Each side rod of our underwater vehicle carries a float that doubles as a carrying handle. This is its outboard half. The rod, 8 mm thick, runs along x through the origin; y points away from the vehicle's waist and z outboard.

The inboard half ends at z = 0. Its outline there is 126 mm long and spans y = 18 to -11, but slopes down from x = ±37 and reaches -20 beyond x = ±47, where it guards a cable. It has screw holes at x = -53, 0 and 53, y = -6.5, whose 2.2 mm tapping screws stand 5.5 mm out of it. Your half encloses foam 119 mm long, from y = -9 to 16 and 8.5 mm deep, notched round the screws. The foam bears the sea's pressure, and water may enter. A hand lifts up to 60 N here. It lies in sun and salt water and must be easy to see. We need 12,000 a year.

Because water may enter, the skin bears no depth pressure, only hands and knocks. A 2 mm wall of orange ASA is enough; it keeps its colour and toughness in sunlight. At 12,000 a year it is injection moulded.

The half is 10.5 mm deep, which is the foam plus the wall. Its long edges are rounded over that whole depth, so it sits well in the hand and comes straight out of the mould. A half-round groove takes the rod where it passes the ends.

Three bosses, 5 mm across at the joint, meet the inboard half's holes. Their pilots are 1.8 mm wide and 6.3 deep, so the 5.5 mm of screw never bottoms. If the hand pulled outboard on this half alone, at its middle (y = 3.5), it would pry about the edge at y = -20: the screws would hold 60 x 23.5 / 13.5 = 104 N, or 35 N each. About 3.5 mm of full thread, 2.2 mm across, shears over 24 mm², which at 20 MPa takes nearly 500 N, so they hold. The bosses widen toward the skin, which gives draft. The screws enter from inboard, so the outside stays smooth.

The model, in FreeCAD:

```python
"""Float outer: the outboard half.

The eyes, their barbs and the pegs belong to the inboard half; none is cut or added here.
"""

import math
import FreeCAD as App
import Part
from FreeCAD import Vector

ROD_D = 8
FLOAT_L, FLOAT_W, FLOAT_WALL = 126, 21, 2
FLOAT_TOP, FLOAT_WAIST, FLOAT_EAR, FLOAT_STEP = 18, -11, -20, (37, 47)
FLOAT_SCREWS = [(x, -6.5) for x in (-53, 0, 53)]
DRAFT = 1.5
SLOPE = math.tan(math.radians(DRAFT))


def peg(x, y, d, z0, z1, slope):
    """Round of diameter d at z0 that widens by slope a side on its way up to z1."""
    base, length = Vector(x, y, z0), z1 - z0
    cone = Part.makeCone(d / 2, d / 2 + slope * length, length, base)
    return cone.rotated(base, Vector(0, 0, 1), math.degrees(math.atan2(0.8, 0.6)))


def slot(x, low, less):
    """Outline across the float at x, from low to the top, drawn in by less all round."""
    r = FLOAT_W / 2 - less
    y0, y1 = low + FLOAT_W / 2, FLOAT_TOP - FLOAT_W / 2
    a, b = Vector(x, y0, r), Vector(x, y1, r)
    c, d = Vector(x, y1, -r), Vector(x, y0, -r)
    return Part.Wire([
        Part.LineSegment(a, b).toShape(),
        Part.Arc(b, Vector(x, y1 + r, 0), c).toShape(),
        Part.LineSegment(c, d).toShape(),
        Part.Arc(d, Vector(x, y0 - r, 0), a).toShape(),
    ])


def float_body(under):
    """A float along x, y away from the waist, z outboard; or the room so far under its skin."""
    end, (a, b) = FLOAT_L / 2 - under, FLOAT_STEP
    rows = [(a + (b - a) * k / 4 + under / 2, FLOAT_WAIST + (FLOAT_EAR - FLOAT_WAIST) * f, 0)
            for k, f in enumerate((0, 0.12, 0.5, 0.88, 1))]
    rows += [(end - 1.5, FLOAT_EAR, 0), (end - 0.6, FLOAT_EAR, 0.4),
             (end - 0.15, FLOAT_EAR, 1.4), (end, FLOAT_EAR, 9.5 - under)]
    rows = [(-x, low, less) for x, low, less in rows[::-1]] + rows
    wires = [slot(x, low, less + under) for x, low, less in rows]
    return Part.makeLoft(wires, True, True).removeSplitter()


bosses = [peg(x, y, 5, 0, 12, SLOPE) for x, y in FLOAT_SCREWS]
outside, room = float_body(0), float_body(FLOAT_WALL)
for boss in bosses:
    room = room.cut(boss)

half = outside.cut(room)
half = half.common(Part.makeBox(2 * FLOAT_L, 80, 40, Vector(-FLOAT_L, -40, 0.02)))
half = half.cut(Part.makeCylinder(ROD_D / 2, 2 * FLOAT_L, Vector(-FLOAT_L, 0, 0), Vector(1, 0, 0)))
for x, y in FLOAT_SCREWS:
    half = half.cut(peg(x, y, 1.8, 0, 6.3, -0.01))

result = half
Part.show(result)
```
